A field robot tows its roller through two rails that lie one level above the frame, and this piece gives the front end of each rail something to butt against and be bracketed to. It sits on a crossmember 20 mm wide, which has a 6 mm slot for M5 nuts along its top. Measured from the robot's middle, the crossmember ends at 250 mm, and a box support occupies it out to 71 mm. The tow rail, 20 mm square, meets the rear face at 147 mm, with its centre 10 mm above the crossmember. Its corner bracket sits on the inner side, with an M5 screw into this piece at 127 mm. Towing and sideways drag of the roller push or pull along the rail with up to 215 N. Two are needed a year, for outdoor use.

The bracket needs an M5 thread in the rear face, 10 mm up, and the rail needs a flat face of its own height. A length of 20 x 20 mm slotted profile in 6063-T6 gives both: the slot's middle falls at 10 mm, and a nut slides along to 127 mm.

I make it 150 mm long, from the crossmember's end at 250 mm in to 100 mm. That covers the rail and its bracket and stays 29 mm clear of the box support.

Two M5 screws go down through it into the crossmember's slot, 20 and 110 mm from the outer end. The inner one stands at 140 mm, close to the tow rail's line, where the load arrives, and still clears the bracket's nut. The 90 mm between them resists twisting. Their heads are sunk 6 mm in 10.5 mm counterbores, so they clamp on the core and not on the slot lips.

The piece is sawn, drilled and tumbled. It is symmetrical about its hole line, so it fits either side.

The model, in CadQuery:

```python
"""Riser. z runs from its outer end toward the robot's middle, y up from the middle of its section; the crossmember's top lies at y = -10."""

import cadquery as cq

CLEAR = {3: 3.4, 4: 4.5, 5: 5.5, 6: 6.6}  # clearance holes by metric thread size
PROFILE, PROFILE_R, CORE_D = 20, 1, 4.2
SLOT_W, SLOT_LIP, SLOT_ROOM, SLOT_DEEP, SLOT_FLOOR = 6.2, 1.6, 11.5, 6, 5.9
HALF = PROFILE / 2
SLOT_HALF = [(HALF, SLOT_W / 2), (HALF - SLOT_LIP, SLOT_W / 2), (HALF - SLOT_LIP, SLOT_ROOM / 2), (HALF - SLOT_DEEP + (SLOT_ROOM - SLOT_FLOOR) / 2, SLOT_ROOM / 2),
             (HALF - SLOT_DEEP, SLOT_FLOOR / 2)]
RISER_L, RISER_HOLES, SINK_D = 150, (20, 110), 10.5


def profile_bar(length):
    bar = cq.Workplane("XY").rect(PROFILE, PROFILE).extrude(length).edges("|Z").fillet(PROFILE_R)
    slot = cq.Workplane("XY").polyline(SLOT_HALF + [(x, -y) for x, y in SLOT_HALF[::-1]]).close().extrude(length)
    for angle in (0, 90, 180, 270):
        bar = bar.cut(slot.rotate((0, 0, 0), (0, 0, 1), angle))
    return bar.cut(cq.Workplane("XY").circle(CORE_D / 2).extrude(length))


length = RISER_L
places = RISER_HOLES

bar = (
    profile_bar(length)
    .copyWorkplane(cq.Workplane("ZX", origin=(0, HALF, 0)))
    .pushPoints([(z, 0) for z in places])
    .cboreHole(CLEAR[5], SINK_D, SLOT_DEEP)
)

result = bar
```
